Behind a fryer's door, two switches need a mounting that a cook can reach: a thermostat with a 6 mm spindle and a 54 mm knob, and an overheat cut-off with a 7 mm reset button. Each body is 36 mm wide and 44 mm high, up to 34 mm deep, with M4 holes 14 mm above and below its centre. The mounting sits on the base's front edge, which has a flange 25 mm high with pilot holes for 4.2 mm screws 15 mm below the base's top, 62 and 113 mm right of the fryer's middle; the right wall's flange starts at 181 mm. A thumb may press with 30 N, oil and water can drip from above, the place stays well below 200 °C, and 2,000 are needed a year.

I fold a small hood from one sheet. Its face carries the switches side by side, 74 mm apart, which leaves 43.5 mm between the knob's edge and the reset button for a thumb. The face is 145 mm wide and ends 3 mm short of the wall's flange.

The top turns back 49 mm, a roof that reaches past the deepest switch body and sheds drips. The sides turn back as gussets and stand on the base, so a 30 N push goes down into it and the face doesn't rock on its screws. The gussets are cut away on a slant at the back to leave room for wiring.

The face runs 25 mm below the base's top and is screwed to the flange through 5 mm holes. Out of sight and below 200 °C, galvanised steel of 1.0 mm is enough, laser-cut and folded. A 3.2 mm hole above the knob is the mark against which the dial is read.

The model, in FreeCAD:

```python
"""Control bracket."""

import FreeCAD as App
import Part
from FreeCAD import Vector

BOTH = (-1, 1)
T = 1
PILOT_D, CLEAR_D = 3.2, 5  # for 4.2 tapping screws
BASE_H = 25
BASE_HOLE_Z = -15
BRACKET_X0, BRACKET_X1, BRACKET_H, BRACKET_D, BRACKET_SCREWS = 33, 178, 97, 49, (62, 113)
KNOB_X, LIMIT_X, KNOB_Z, CONTROL_SCREW, INDEX_Z = 66, 140, 35, 14, 71

X, Y, Z = Vector(1, 0, 0), Vector(0, 1, 0), Vector(0, 0, 1)


def block(x0, x1, y0, y1, z0, z1):
    """A box between its limits along each axis."""
    return Part.makeBox(x1 - x0, y1 - y0, z1 - z0, Vector(x0, y0, z0))


def front_edges(box, axis):
    """The edges of a box's front face that run along an axis."""
    y = min(v.Y for v in box.Vertexes)
    return [
        e for e in box.Edges
        if all(abs(v.Y - y) < 1e-6 for v in e.Vertexes)
        and e.Curve.Direction.cross(axis).Length < 1e-6
    ]


def round_sides(box, radius):
    """Fillet the two upright front edges of a box."""
    return box.makeFillet(radius, front_edges(box, Z))


def round_top(box, radius):
    """Fillet the top front edge of a box."""
    top = max(front_edges(box, X), key=lambda e: e.CenterOfMass.z)
    return box.makeFillet(radius, [top])


def hole(x, z, diameter):
    """A cutter through the face."""
    return Part.makeCylinder(diameter / 2, 3 * T, Vector(x, -T, z), Y)


# the face and its two gussets
channel = round_sides(
    block(BRACKET_X0, BRACKET_X1, 0, BRACKET_D, 0, BRACKET_H - 2 * T), 2 * T
).cut(
    round_sides(block(BRACKET_X0 + T, BRACKET_X1 - T, T, BRACKET_D, 0, BRACKET_H - 2 * T), T)
)
gusset_trim = Part.Face(Part.makePolygon([
    Vector(BRACKET_X0, 10, BRACKET_H),
    Vector(BRACKET_X0, BRACKET_D, BRACKET_H),
    Vector(BRACKET_X0, BRACKET_D, 10),
    Vector(BRACKET_X0, 10, BRACKET_H),
])).extrude(Vector(BRACKET_X1 - BRACKET_X0, 0, 0))
channel = channel.cut(gusset_trim)  # its gussets stand on the base

# the top flange and the face, down over the base
flange = round_top(
    block(BRACKET_X0 + 2 * T, BRACKET_X1 - 2 * T, 0, BRACKET_D, -BASE_H, BRACKET_H), 2 * T
).cut(
    round_top(
        block(BRACKET_X0 + 2 * T, BRACKET_X1 - 2 * T, T, BRACKET_D, -BASE_H, BRACKET_H - T), T
    )
)

holes = [hole(x, BASE_HOLE_Z, CLEAR_D) for x in BRACKET_SCREWS]
holes += [
    hole(x, KNOB_Z + s * CONTROL_SCREW, CLEAR_D) for x in (KNOB_X, LIMIT_X) for s in BOTH
]
holes += [hole(x, KNOB_Z, 10) for x in (KNOB_X, LIMIT_X)]
holes.append(hole(KNOB_X, INDEX_Z, PILOT_D))  # the dial is read against it

bracket = channel.fuse(flange).cut(holes).removeSplitter()

result = bracket
Part.show(result)
```
